In a resin-moulded motor the protective earth must pass from a circuit board to the steel core and to the aluminium rear bracket. One conductor does both.

Datum: the board's upper face, on an axis 18.2 mm from the motor's, z toward the bracket.

- Board: 0.8 thick, soldered joint, hole Ø1.5, round pad area Ø5.4.
- Core: end face at z = -5.1, with a Ø1.2 hole through its sheets. Contact is wanted in at least five 0.35 mm sheets.
- Bracket: a Ø4.6 pocket whose floor lies at z = 5.4. An M2.5 screw comes through it and reaches 3.2 into this part, drawing the two together.
- Resin surrounds the part up to z = 2.5 and must keep it from turning when the screw is tightened.
- 60,000 a year.

Brass C360 conducts, solders once tinned, and turns quickly from bar, which suits a stepped round part with a thread.

The 4.2 mm body is 5.4 mm high, so its end meets the pocket floor, with 0.2 mm clearance all round. Its M2.5 hole is 3.9 mm deep for 3.2 mm of screw, and leaves 0.85 mm of wall at the thread's outside diameter. A knurl on the body lets the resin resist the screw's torque.

Below the board the part becomes a pin 7.2 mm long. It crosses the board and the 4.3 mm space, then enters the core by 2.1 mm, which is six sheets. At 1.28 mm over its knurl it bites into the 1.2 mm hole, while a tip tapered to 1 mm finds the hole first. The step between pin and body rests on the board and sets the height.

CAD program (CadQuery, mm):

```python
"""Earth post. Its pin passes through the board into the core; its body is knurled for the resin. z = 0 lies on the board."""

import cadquery as cq

LEAD_IN = 0.3
FLANGE_T = 5
FRAME_AT = FLANGE_T
FRAME_LEN = 45.5
SHEETS = 90
SHEET_T = 0.35
CORE_AT = 11.4
CORE_LEN = SHEETS * SHEET_T
INSULATOR_H = 4.3
LINK_AT = CORE_AT + CORE_LEN + INSULATOR_H
LINK_T = 0.8
EARTH_D, EARTH_PROUD, EARTH_THREAD = 4.2, 2.9, 3.9
EARTH_PIN_D = 1.28
EARTH_PIN_TIP = 1
EARTH_SHEETS = 6
BRACKET_AT = FRAME_AT + FRAME_LEN
SMALL_SCREW_D = 2.5


def turned(*corners):
    """A half section of (diameter, z) corners, ready to revolve about z."""
    return cq.Workplane("XZ").polyline([(d / 2, z) for d, z in corners]).close()


EARTH_POST_AT = LINK_AT + LINK_T
EARTH_POST_H = BRACKET_AT + EARTH_PROUD - EARTH_POST_AT
EARTH_PIN_LEN = LINK_T + INSULATOR_H + EARTH_SHEETS * SHEET_T

# Both knurls are drawn smooth
post = (
    turned((0, -EARTH_PIN_LEN), (EARTH_PIN_TIP, -EARTH_PIN_LEN), (EARTH_PIN_D, LEAD_IN - EARTH_PIN_LEN), (EARTH_PIN_D, 0), (EARTH_D, 0),
           (EARTH_D, EARTH_POST_H - LEAD_IN), (EARTH_D - 2 * LEAD_IN, EARTH_POST_H), (0, EARTH_POST_H))
    .revolve(360, (0, 0), (0, 1))
    .faces(">Z").workplane(origin=(0, 0, EARTH_POST_H))
    .hole(SMALL_SCREW_D, EARTH_THREAD)
)

result = post
```
